Two opposed levers lock a wafer pod's cover to its door: each slides 6 mm outward, then rocks and presses the cover down with about 22 N, running dry in a space from 2.5 to 16 mm above the door's underside. When the pod is carried by its cover, the door, cassette and wafers, about 2.5 kg, hang from the levers' tips too, with 12 N on each lever. Measured from the cam's axis, with y outward, a 4 mm cam pin at 23.5 mm radius turns from 125° locked to 55° open, and in the first 35° a ramp lowers the lever's tail by 4.7 mm at (0, 38); fixed 7.5 mm bosses stand at (0, 50) and (0, 88), and the tips enter 10 mm windows, in pairs 15 mm apart about x = ±64, whose sills start at y = 138.4 and lie 5.9 mm high, or up to 1.4 mm higher before clamping. Openers take 600 a year, and pods sold alone far more.

Sliding and clamping are kept apart, so the tips don't scrape over the sills under the full load. I mould the lever in unfilled acetal, which slides dry.

- **Lever:** rockers at y = 119 leave 81 mm to the tail and about 20 mm to the tips, so the cam lifts with only 22 x 20 / 81 = 5.4 N. In a carried pod the tips bear 22 + 12 = 34 N, and the tail 34 x 20 / 81 = 8.4 N. They are 13.3 mm high in a 13.5 mm space.
- **Ribs:** a plain 3 mm plate, about 60 mm wide, would bend 8.4 x 81³ / (3 x 2,700 x 135) = 4.1 mm in a carried pod, most of the ramp's lift. Ribs on both faces prevent that.
- **Track:** an arc lets the pin pass while the ramp works. The straight part then slants by 9°, as the pin itself moves in by only 4.3 mm.
- **Tips:** they reach 141.7 mm, 3.3 mm over the sills, and clear them by about 2.6 mm when drawn in. Level, they pass 1.1 mm above the sills. A bevel 1.4 mm high rides over a raised sill; on one raised by the full 1.4 mm the tips rub, and press the cover down by 0.3 mm as they slide.

CAD program (CadQuery, mm):

```python
"""Latch plate. The plate on the side of +y, pushed out and level; z = 0 is its underside.
It is a lever of 4 to 1 about its rockers: when the cam lifts its tail, its tips press on the shell's sills and draw the door up."""

from math import atan2, cos, degrees, dist, radians, sin, tan
import cadquery as cq


def polar(radius, angle):
    return radius * cos(radians(angle)), radius * sin(radians(angle))


def slope(angle):
    return tan(radians(angle))


def corners(x, y):
    return [(x, y), (-x, y)]


def mirrored(half):
    """A closed outline from its half on the side of +u."""
    return [*half, *[(-u, v) for u, v in reversed(half) if u]]


SIDES = (1, -1)
PANEL_PLAY = 0.2
DRAFT = 1
WALL = 2.5
RIB_ROOT_R = 0.7
LATCH_X = 64
WINDOW_PITCH = 15
SILL_Z = 5.9
DOOR_SPLIT = 16
DOOR_TOP_BOSS_D = 7.5
LATCH_Z, LATCH_T, LATCH_TIP, PRONG_W, PRONG_L, PRONG_ROOT_R = 7, 3, 141.7, 7, 5, 1.5
LATCH_TRAVEL, LATCH_SPARE, LATCH_PLAY = 6, 0.4, 0.3
YOKE, YOKE_Y, YOKE_R = [(-20, 29), (-20, 9.5), (-3, 18.3), (20, 18.3), (20, 29)], 33.5, 4
LATCH_GUIDES, LATCH_NECK_Y, LATCH_HIP, LATCH_KNEE_Y, LATCH_CROOK = (50, 88), 43, (15, 48), 128, (35, 104)
TIP_LEAD_L, TIP_LEAD_H, LATCH_TAIL, LATCH_R = 1.6, 1.4, 4, 6
LATCH_RIBS, LATCH_RIB_T, LATCH_RIB_OVER, LATCH_RIB_UNDER = [((12, 50), (71, 129)), ((11, 62), (57.5, 129))], 2.4, 5, 3.4
ROCK, ROCKER_X, ROCKER_Y, ROCKER_L, ROCKER_PLAY = 3.3, 57, 119, 13, 0.2  # locked, a latch plate is tipped so many degrees about its rockers
ROCKER_D = DOOR_SPLIT - WALL - ROCKER_PLAY
ROCKER_Z = DOOR_SPLIT - ROCKER_D / 2
CAM_T = 3
CAM_Z = WALL + LATCH_PLAY
CAM_TOP = CAM_Z + CAM_T
CAM_OVERRUN = 2
CAM_DWELL = 35
CAM_PIN_R = 23.5
CAM_PIN_D = 4
TRACK_W, TRACK_BEND_R, TRACK_BEND, TRACK_RUN = CAM_PIN_D + 0.4, 5, 9, 14
RAMP_R = 38
RUNNER_D = 8
RUNNER_L = 5
RUNNER_AT = (0, RAMP_R, CAM_TOP - LATCH_Z)
BEYOND = 400  # wider than the whole plate


def tilted(y, z, angle):
    """A plane through that y and z, which rises toward the back."""
    return cq.Plane(origin=(0, y, z), xDir=(1, 0, 0), normal=(0, *polar(1, 90 + angle)))


def near(points):
    """A filter for the upright edges at those points."""
    return lambda e: any(dist((e.Center().x, e.Center().y), p) < 0.01 for p in points)


def bent(radius, angle, run=0):
    """A point on the track's bend, or so far straight on from it."""
    (x, y), (u, v) = polar(radius, angle - 90), polar(run, angle)
    return x + u, CAM_PIN_R + TRACK_BEND_R + y + v


outer, inner, root = LATCH_X + (WINDOW_PITCH + PRONG_W) / 2, LATCH_X - (WINDOW_PITCH + PRONG_W) / 2, LATCH_TIP - PRONG_L
flank, crook = [(LATCH_TAIL, LATCH_NECK_Y), LATCH_HIP, (outer, LATCH_KNEE_Y)], [(inner, LATCH_KNEE_Y), LATCH_CROOK]
prongs = [(outer, LATCH_TIP), (outer - PRONG_W, LATCH_TIP), (outer - PRONG_W, root), (inner + PRONG_W, root), (inner + PRONG_W, LATCH_TIP), (inner, LATCH_TIP)]
plate = (
    cq.Workplane("XY")
    .polyline(YOKE + mirrored([(LATCH_TAIL, YOKE_Y), *flank, *prongs, *crook]))
    .close()
    .extrude(LATCH_T)
)
plate = plate.edges("|Z").filter(near([p for at in flank + crook for p in corners(*at)])).fillet(LATCH_R)
plate = plate.edges("|Z").filter(near(corners(outer - PRONG_W, root) + corners(inner + PRONG_W, root))).fillet(PRONG_ROOT_R)
plate = plate.edges("|Z").filter(near(YOKE + corners(LATCH_TAIL, YOKE_Y))).fillet(YOKE_R)

# the cam's pin dwells in the arc while the ramp works, and drives the plate in the straight
half = TRACK_W / 2
start_angle = 90 + CAM_DWELL + CAM_OVERRUN
mid_angle = (start_angle + 90) / 2
track_end = tuple(a + b for a, b in zip(polar(CAM_PIN_R, start_angle), polar(half, start_angle + 90)))
track = (
    cq.Workplane("XY")
    .moveTo(*polar(CAM_PIN_R + half, start_angle))
    .threePointArc(polar(CAM_PIN_R + half, mid_angle), (0, CAM_PIN_R + half))
    .threePointArc(bent(TRACK_BEND_R - half, TRACK_BEND / 2), bent(TRACK_BEND_R - half, TRACK_BEND))
    .lineTo(*bent(TRACK_BEND_R - half, TRACK_BEND, TRACK_RUN))
    .threePointArc(bent(TRACK_BEND_R, TRACK_BEND, TRACK_RUN + half), bent(TRACK_BEND_R + half, TRACK_BEND, TRACK_RUN))
    .lineTo(*bent(TRACK_BEND_R + half, TRACK_BEND))
    .threePointArc(bent(TRACK_BEND_R + half, TRACK_BEND / 2), (0, CAM_PIN_R - half))
    .threePointArc(polar(CAM_PIN_R - half, mid_angle), polar(CAM_PIN_R - half, start_angle))
    .threePointArc(track_end, polar(CAM_PIN_R + half, start_angle))
    .close()
    .extrude(LATCH_T)
)
guides = (
    cq.Workplane("XY")
    .pushPoints([(0, y + LATCH_TRAVEL / 2) for y in LATCH_GUIDES])
    .slot2D(LATCH_TRAVEL + DOOR_TOP_BOSS_D + 2 * LATCH_SPARE, DOOR_TOP_BOSS_D + PANEL_PLAY, 90)
    .extrude(LATCH_T)
)
plate = plate.cut(track).cut(guides)

# the tips' soles lie flat on the sills
sills = (
    cq.Workplane(tilted(ROCKER_Y, ROCKER_Z - LATCH_Z, ROCK))
    .workplane(offset=SILL_Z - ROCKER_Z)
    .rect(BEYOND, BEYOND)
    .extrude(-20)
)
# a lead for the sills of a warped shell
lead = (
    cq.Workplane("YZ")
    .polyline([(LATCH_TIP - TIP_LEAD_L, 0), (LATCH_TIP, 0), (LATCH_TIP, TIP_LEAD_H)])
    .close()
    .extrude(outer, both=True)
)
plate = plate.cut(sills).cut(lead)

# ribs on both faces run straight from the tail to the tips
top = cq.Plane(origin=(0, 0, LATCH_T), xDir=(1, 0, 0), normal=(0, 0, 1))
underside = cq.Plane(origin=(0, 0, 0), xDir=(-1, 0, 0), normal=(0, 0, -1))
for face, height in ((top, 2 * LATCH_T), (underside, LATCH_RIB_UNDER)):
    ribs = cq.Workplane(face)
    for start, end in LATCH_RIBS:
        x, y = (start[0] + end[0]) / 2, (start[1] + end[1]) / 2
        angle = degrees(atan2(end[1] - start[1], end[0] - start[0]))
        for side in SIDES:
            ribs = ribs.pushPoints([(side * x, y)]).slot2D(dist(start, end) + LATCH_RIB_T, LATCH_RIB_T, side * angle)
    ribs = ribs.extrude(height, taper=DRAFT)
    plate = (
        plate.union(ribs)
        .edges()
        .filter(lambda e: abs(e.Center().z - face.origin.z) < 0.001 and ribs.val().distance(e) < 0.01)
        .fillet(RIB_ROOT_R)
    )
plate = plate.cut(cq.Workplane(tilted(ROCKER_Y, LATCH_T + LATCH_RIB_OVER, ROCK)).rect(BEYOND, BEYOND).extrude(20))

# the rockers are webs whose round ends slide between the door's halves
for side in SIDES:
    web = (
        cq.Workplane("YZ", origin=(side * ROCKER_X, ROCKER_Y, LATCH_T / 2))
        .polyline(mirrored([(LATCH_RIB_T / 2 - abs(z) * slope(DRAFT), z) for z in (-ROCKER_D, 0, ROCKER_D)]))
        .close()
        .extrude(ROCKER_L / 2, both=True)
    )
    rocker = (
        cq.Workplane("YZ", origin=(side * ROCKER_X, ROCKER_Y, ROCKER_Z - LATCH_Z))
        .circle(ROCKER_D / 2)
        .extrude(ROCKER_L / 2, both=True)
        .intersect(web)
    )
    plate = plate.union(rocker)

# a round runner rides on the cam's ramp
runner = (
    cq.Workplane(tilted(*RUNNER_AT[1:], ROCK - 90))
    .center(0, -RUNNER_D / 2)
    .circle(RUNNER_D / 2)
    .extrude(RUNNER_L / 2, both=True)
    .cut(cq.Workplane("XY", origin=(0, RAMP_R, 0)).rect(3 * RUNNER_D, 3 * RUNNER_D).extrude(2 * RUNNER_D))
)
plate = plate.union(runner)

result = plate
```
